A tricopter steers by tilting its tail motor 25° to each side. This part carries the motor on the tilt shaft. Datum: where the tilt axis leaves the flat end of the tail boom; x outward, z up.

The shaft is 8 thick, stands 12 out of the boom and has an M3 thread across it at x 7. Round it, flush with the boom's end, lies a ball bearing whose inner ring is 10.6 across. Only that ring turns.

The motor is 44 across, its axis at x 27 and its base at z 18. Four M3 threads, 5 deep, lie on a 25 circle, and its leads need a way past. It lifts up to 10 N. A lamp of 8 x 6 x 3 must shine down under the motor through a clear cover. Every gram at the tail counts. Outdoors, with vibration; 60 a year.

Most of the shape follows from reaching the screws. The motor stands on a 4 mm plate, and 10 mm below it runs a second arm for the lamp. Between them is room for the screw heads, and 6 mm holes through the lower arm let the driver in from below. The clear cover shuts the outer two once it is glued on, so the motor is screwed on first. To change a motor later without breaking the cover off, the cover needs the same two 6 mm holes.

Both spring from a 7 mm wall next to the boom. At the plate's root, 10 N x 19 mm over 27 x 4² / 6 mm³ is under 3 MPa, so PA12 is ample and light.

A 14 mm hub takes the shaft in an 8.06 mm bore. An M3 screw goes across through both, so the pod can't slip round as a clamped one might. A raised ring 10.4 mm across and 1 mm high touches only the bearing's inner ring and keeps the rest clear of the boom.

The lower arm's end is cut away for the clear cover, with a pocket for the lamp above it. Sintering makes the crossing holes and the open gap without tools.

The model, in CadQuery:

```python
"""Tail pod. The brief's datum lies at (232, 0, 110) here; x points outward and z up, as there."""

import cadquery as cq

CLEAR = {2: 2.4, 3: 3.4, 4: 4.5, 5: 5.5, 6: 6.6}  # ISO 273 clearance holes
JOURNAL_D = 7.96
TAIL_LENS_AT, LAMP = (256, 109), (8, 6, 3)
BOOM_END = 226
BOOM_W = 26
BULKHEAD_T = 6
TILT_Z = 110
TAIL_ROTOR_X = 259
TAIL_SEAT_Z = 128
MOTOR_HOLES = 8.85
TAIL_PAD_Z = 91
TILT_SHAFT_X = (216, 244)
TILT_SCREW_X = 239


def tail_pod_body():
    x = BOOM_END + BULKHEAD_T
    return (
        cq.Workplane("XZ")
        .polyline([(x + 1, 98), (x + 48, 98), (x + 48, 114), (x + 8, 114), (x + 8, TAIL_SEAT_Z - 4), (x + 1, TAIL_SEAT_Z - 4)])
        .close()
        .extrude(BOOM_W / 2, both=True)
        .edges(cq.selectors.NearestToPointSelector((x + 48, 0, 98)))
        .fillet(13)
        .edges(cq.selectors.NearestToPointSelector((x + 8, 0, 114)))
        .fillet(2)
    )


def tail_lens_room(gap):
    x, z = TAIL_LENS_AT
    return (
        cq.Workplane(origin=(x + gap, 0, TAIL_PAD_Z))
        .box(40 - gap, 2 * BOOM_W, z - gap - TAIL_PAD_Z, centered=(False, True, False))
    )


def make_tail_pod():
    x, end = BOOM_END + BULKHEAD_T, TILT_SHAFT_X[1]
    lamp_x, lamp_z = TAIL_LENS_AT[0] + 8, TAIL_LENS_AT[1] + LAMP[2]

    seat = (
        cq.Workplane(origin=(0, 0, TAIL_SEAT_Z - 4))
        .polyline([(x + 1, -BOOM_W / 2), (TAIL_ROTOR_X + 16, -17), (TAIL_ROTOR_X + 16, 17), (x + 1, BOOM_W / 2)])
        .close()
        .extrude(4)
        .edges("|Z and >X")
        .fillet(12)
    )
    pod = (
        tail_pod_body()
        .union(seat)
        .union(cq.Workplane("YZ", origin=(x + 1, 0, TILT_Z)).circle(14 / 2).extrude(end + 1 - x))
        .union(cq.Workplane("YZ", origin=(x, 0, TILT_Z)).circle(10.4 / 2).extrude(1))
        .cut(cq.Workplane("YZ", origin=(x, 0, TILT_Z)).circle((JOURNAL_D + 0.1) / 2).extrude(end + 0.3 - x))
    )

    # a screw goes across through the shaft
    screw = cq.Workplane("XZ", origin=(TILT_SCREW_X, 7, TILT_Z))
    pod = pod.cut(screw.circle(CLEAR[3] / 2).extrude(13)).cut(screw.circle(6 / 2).extrude(-BOOM_W / 2))

    motor = cq.Workplane(origin=(TAIL_ROTOR_X, 0, TAIL_SEAT_Z))
    spots = motor.rarray(2 * MOTOR_HOLES, 2 * MOTOR_HOLES, 2, 2)
    heads = motor.workplane(offset=-4).rarray(2 * MOTOR_HOLES, 2 * MOTOR_HOLES, 2, 2)
    pod = (
        pod.cut(spots.circle(CLEAR[3] / 2).extrude(-4))
        .cut(heads.circle(6 / 2).extrude(-30))
        .cut(motor.circle(10 / 2).extrude(-4))
    )

    lamp = cq.Workplane(origin=(lamp_x, 0, lamp_z))
    return (
        pod.cut(tail_lens_room(0))
        .cut(lamp.rect(LAMP[0] + 0.4, LAMP[1] + 0.4).extrude(-LAMP[2]))
        .cut(lamp.circle(3 / 2).extrude(3))
    )


result = make_tail_pod()
```
